Each of a toy drone's four motors turns its rotor through a 5:1 angle drive, and this is the small gear on the motor's shaft. It meets an acetal crown wheel with 45 teeth, module 0.3 and 20° pressure angle, whose teeth lie 6.5 to 7.45 mm from the rotor axis, with crests 1.17 mm and tooth floors 1.92 mm below the motor's axis; the 1 mm shaft points at the rotor axis and is knurled to 1.04 mm from 8.0 to 5.5 mm away from it. Peak torque is 0.94 mN·m, speed reaches 50,000 rpm unloaded, there is no lubrication, and 800,000 are needed a year.

A 5:1 ratio against 45 teeth leaves 9, which is few for a 20° tooth. I shift the profile outward by 0.3 module. The root circle becomes 2.13 mm, so 0.58 mm of wall remains over the bore instead of 0.49 mm. The tips reach a 1.74 mm radius and clear the wheel's floors by 0.18 mm.

The load is small: 0.94 mN·m at a 1.35 mm radius is 0.7 N. Nylon carries that and runs dry against acetal.

The 0.97 mm bore presses onto the 1.04 mm knurl. A 0.1 mm chamfer starts it, and the gear's 2.5 mm length uses the whole knurl. It also overlaps the wheel's teeth at both ends, so the gear's exact place on the shaft does not matter.

At this speed an eccentric bore would be heard, so the mould feeds the gear through a ring round the bore's pin.

The model, in CadQuery:

```python
"""Pinion. Its axis is z; the chamfered end at z = 0 faces the motor, 8.0 mm from the rotor axis, and z runs toward that axis."""

import math
import cadquery as cq

MODULE = 0.3
PINION_TEETH = 9
PRESSURE_ANGLE = 20
PINION_SHIFT = 0.3
PINION_BACKLASH = 0.02
PINION_L = 2.5
PINION_BORE = 0.97
PINION_LEAD_IN = 0.1


def polar(length, degrees):
    return length * math.cos(math.radians(degrees)), length * math.sin(math.radians(degrees))


def pinion_half_tooth(radius):
    """Half the angle that a pinion tooth spans at a radius, and the pressure angle there."""
    alpha, pitch = math.radians(PRESSURE_ANGLE), MODULE * PINION_TEETH / 2
    local = math.acos(min(pitch * math.cos(alpha) / radius, 1))
    return MODULE * (math.pi / 2 + 2 * PINION_SHIFT * math.tan(alpha)) / (2 * pitch) + math.tan(alpha) - alpha - math.tan(local) + local, local


pitch = MODULE * PINION_TEETH / 2
root, base, tip = pitch + MODULE * (PINION_SHIFT - 1.25), pitch * math.cos(math.radians(PRESSURE_ANGLE)), pitch + MODULE * (PINION_SHIFT + 1)
flank = [(r, math.degrees(pinion_half_tooth(r)[0] - PINION_BACKLASH / (2 * pitch))) for r in (base, (base + tip) / 2, tip)]

outline = cq.Workplane("XY").moveTo(*polar(root, -flank[0][1]))
for k in range(PINION_TEETH):
    at = 360 * k / PINION_TEETH
    rising = [polar(r, at - half) for r, half in flank]
    falling = [polar(r, at + half) for r, half in flank]
    outline = (
        outline.lineTo(*rising[0])
        .threePointArc(rising[1], rising[2])
        .threePointArc(polar(tip, at), falling[2])
        .threePointArc(falling[1], falling[0])
        .lineTo(*polar(root, at + flank[0][1]))
        .threePointArc(polar(root, at + 180 / PINION_TEETH), polar(root, at + 360 / PINION_TEETH - flank[0][1]))
    )

result = (
    outline.close()
    .extrude(PINION_L)
    .faces("<Z")
    .workplane(origin=(0, 0, 0))
    .cskHole(PINION_BORE, PINION_BORE + 2 * PINION_LEAD_IN, 90)
)
```
